Each carrier must trip a roller switch as it reaches a station. Design the piece that does it.

It mounts on the upright side of an aluminium carrier pad, 550 mm long and 26 mm high. The datum is the middle of the pad's top edge. Two M6 threads lie 150 mm to each side and 9 mm down. The switch needs at least 20 mm of stroke above the pad's top and must stay pressed over 80 mm of travel. Its lever accepts ramps up to 30°.

A fixed guard stands 14 mm from the pad's side, and screw heads have to clear it too. The carrier passes at up to 1.5 m/s in both directions. The load is only the switch's spring; spatter is normal. Sixty a year.

A flat profile does the whole job, so this is one plate of 5 mm S235, cut to shape, with its edges broken on the mill.

The hump rises 22 mm above the pad's top, 2 mm more than the switch needs. Its flat is 90 mm long, which covers the 80 mm of pressed travel. Each ramp climbs over 65 mm, an angle of about 19°. It is symmetrical because the carrier passes both ways.

The rest of the plate follows the pad's side, 550 mm long and 26 mm deep. Two 6.6 mm holes match the threads. With M6 button heads it stands 8.3 mm out, which leaves more than 5 mm to the guard. Corners are rounded to 3 mm, so the roller meets no sharp edge where ramp and flat join.

The part in FreeCAD (millimetres):

```python
"""Switch cam. Trips the stations' switches; y = 0 is the carrier's top."""

import FreeCAD as App
import Part
from FreeCAD import Vector

CARRIER_L = 550
CARRIER_H = 26
CARRIER_T = 18
CAM_T, CAM_RISE = 5, 22
CLEARANCE = {5: 5.5, 6: 6.6, 8: 9, 10: 11, 12: 13.5, 14: 15.5, 16: 17.5, 20: 22}


def pair(x, y=0):
    return [(-x, y), (x, y)]


CAM_BOLT_X = 150


def outline(points):
    """A closed polygon as a face on the XY plane."""
    corners = [Vector(x, y, 0) for x, y in points]
    return Part.Face(Part.makePolygon(corners + corners[:1]))


def both_sides(half):
    return half + [(-x, y) for x, y in half[::-1]]


def cam_edge(height):
    """The upper edge of a strip with a hump in its middle, right half."""
    return [(CARRIER_L / 2, height), (110, height), (45, height + CAM_RISE)]


profile = outline(both_sides([(CARRIER_L / 2, -CARRIER_H), *cam_edge(0)]))
part = profile.extrude(Vector(0, 0, CAM_T))

# Rounded corners
upright = [e for e in part.Edges if e.BoundBox.ZLength > CAM_T / 2]
part = part.makeFillet(3, upright)

# Bolt holes
for x, y in pair(CAM_BOLT_X, -CARRIER_T / 2):
    part = part.cut(Part.makeCylinder(CLEARANCE[6] / 2, CAM_T + 2, Vector(x, y, -1)))

result = part
Part.show(result)
```
